Three joints of a robot arm end their travel when a cast lug meets the neck of a steel stop screw. The neck needs something soft round it, so that a slow touch during set-up marks neither side.

- Neck: 14 mm diameter, plain, from 6 to 38 mm above the screw's seat, with a free end.
- The lugs meet it from 17 mm up to its end on one joint, from 25 mm to its end on the second, and from 19 to 37 mm on the third. One piece should suit all three.
- The lugs are placed for first contact 10.5 to 12 mm from the screw's axis.
- At full drive torque the worst lug pushes with 6.3 kN. The steel may carry that, but the piece must stay on.
- It should be replaceable by hand, without glue.
- 3,000 a year; dusty, dry air.

A plain ring does this job, so I saw it from TPU tube, which is tough and springs back. No mould is needed.

The bore is 13.5 mm. Pushed over the 14 mm neck it stretches by about 4% and grips by itself. The 22 mm outside puts first contact about 11 mm from the axis, as the lugs expect.

At 18 mm long and flush with the neck's end, it covers from 20 to 38 mm, so every lug lands on it. The wall of about 4 mm cushions a slow touch. At 6.3 kN the pressure on 14 × 18 mm is 25 MPa; the ring squashes there and the steel neck takes the load.

The model, in build123d:

```python
"""Bumper. z = 0 is its end nearer the screw's seat, 20 mm above that seat."""

from build123d import *

BUMPER_D, BUMPER_BORE, BUMPER_H = 22, 13.5, 18
DOWN = (Align.CENTER, Align.CENTER, Align.MAX)
CENTRE = [(0, 0)]


def disc(d, plane=Plane.XY):
    return plane * Face(Wire.make_circle(d / 2))


def drill(*patterns):
    for holes in patterns:
        with Locations(holes.plane), Locations(*holes.spots):
            Cylinder(holes.d / 2, holes.depth, align=DOWN, mode=Mode.SUBTRACT)
            if holes.pitch:
                Cylinder((holes.d - holes.pitch) / 2, holes.drilled, align=DOWN, mode=Mode.SUBTRACT)


def plate(face, thickness, *holes):
    with BuildPart() as sheet:
        extrude(face, thickness)
        drill(*holes)
    return sheet.part


def pierced(face, *openings):
    """A flat with openings, each (spots, diameter) or (spots, face)."""
    with BuildSketch() as flat:
        add(face)
        for spots, shape in openings:
            with Locations(*spots):
                add(shape if isinstance(shape, Face) else disc(shape), mode=Mode.SUBTRACT)
    return flat.sketch.face()


result = plate(pierced(disc(BUMPER_D), (CENTRE, BUMPER_BORE)), BUMPER_H)
```
